Behind a worm gearbox, a turning steel flag tells an inductive sensor how far a tool magazine has moved. This part holds the sensor. Heights count from the gearbox's rear face, distances from its output axis.

- Gearbox: M8 threads 14 deep at 42.5 mm, 45° to each side of the sensor; a spigot Ø70, 2.5 mm high.
- Sensor: M12 × 1, 50 mm long, 30 g, pointing at the axis at height 16. Its face stands 31 mm from the axis, and the gap must be adjustable. Its nuts are 18 mm across flats.
- Flag: sweeps Ø60 from height 8.5 upwards.
- A guard covers the flag on top and on three sides. Inside it is 88 mm wide and 35 mm high. Its fourth side, 48 mm from the axis, is open, and this part must keep fingers out there.
- 600 a year, in coolant mist.

The sensor needs a wall square to the gearbox's face, and the guard needs a fourth side. One bend in a sheet gives both.

The foot lies on the gearbox's face under two M8 screws. An arc of Ø71 is cut out of it, so that it passes round the spigot instead of riding on it. The wall's outer face stands 48 mm from the axis. It is 80 mm wide and 30 mm high, which leaves about 4 mm at each side of the guard's opening and 5 mm above, too little for a finger.

The sensor goes through a Ø12.5 hole at height 16, with a nut on each side of the wall to set its gap. The inner nut's corners come down to height 5.6, clear of the bend, which ends at 3.8.

With only 30 g to carry, 1.9 mm S235 is enough. It is laser cut, bent and zinc plated.

The part in build123d (millimetres):

```python
"""Counter bracket."""

import math
from build123d import *

COVER_SHEET = 1.9
WORM_SPIGOT_D = 70
WORM_SCREW_R = 42.5
RIGHT = (1, 0, 0)
BACK = (0, 1, 0)


def place(x, y, z, way):
    """A place whose own z axis points the given way."""
    return Location(Plane((x, y, z), BACK if way[0] else RIGHT, way))


def polar(r, angle, about=(0, 0)):
    return about[0] + r * math.cos(math.radians(angle)), about[1] + r * math.sin(math.radians(angle))


COUNTER_SCREWS = [Pos(*polar(WORM_SCREW_R, a), COVER_SHEET) for a in (45, 135)]
COUNTER_SENSOR = place(0, 48, 16, BACK)
CUT = Mode.SUBTRACT
ON_BASE = (Align.CENTER, Align.CENTER, Align.MIN)
SIDE = Plane.YZ  # sketches in y and z, as seen from +x


def boss(d, z0, z1, places=(Pos(),), mode=Mode.ADD):
    """A round boss from z0 to z1 along the axis of each place."""
    with Locations(*[p * Pos(0, 0, z0) for p in places]):
        Cylinder(d / 2, z1 - z0, align=ON_BASE, mode=mode)


def bore(d, z0, z1, places=(Pos(),)):
    boss(d, z0, z1, places, CUT)


def outline(points, radius=0):
    """A sketch through corners (u, v) or (u, v, radius)."""
    with BuildSketch(mode=Mode.PRIVATE) as sketch:
        with BuildLine():
            Polyline(*[p[:2] for p in points], close=True)
        make_face()
        for p in points:
            if r := p[2] if len(p) > 2 else radius:
                fillet(sketch.vertices().sort_by_distance((*p[:2], 0))[0], r)
    return sketch.sketch


def slab(sketch, start, end, plane=Plane.XY, mode=Mode.ADD):
    """Extrudes a sketch between two values of z, or of x on SIDE."""
    way = Vector(*[abs(v) for v in plane.z_dir])
    extrude(Pos(way * start) * (plane * sketch), end - start, dir=way, mode=mode)


def folded(points, thickness):
    """The section of a sheet whose outer face runs anticlockwise through square corners, bent to a radius of one thickness."""
    ways = [(Vector(*b) - Vector(*a)).normalized() for a, b in zip(points, points[1:])]
    lefts = [Vector(-w.Y, w.X) * thickness for w in ways]
    shifts = [lefts[0], *[a + b for a, b in zip(lefts, lefts[1:])], lefts[-1]]
    inner = [(p[0] + s.X, p[1] + s.Y) for p, s in zip(points, shifts)]
    return outline([points[0], *[(*p, 2 * thickness) for p in points[1:-1]], points[-1], inner[-1], *[(*p, thickness) for p in inner[-2:0:-1]],
                    inner[0]])


wall = COUNTER_SENSOR.position.Y
with BuildPart() as bracket:
    slab(folded([(16, 0), (wall, 0), (wall, 30)], COVER_SHEET), -40, 40, SIDE)
    bore(WORM_SPIGOT_D + 1, 0, 5)
    bore(9, -4, 0, COUNTER_SCREWS)
    bore(12.5, -4, 0, [COUNTER_SENSOR])  # sensor bracket M12

result = bracket.part
```
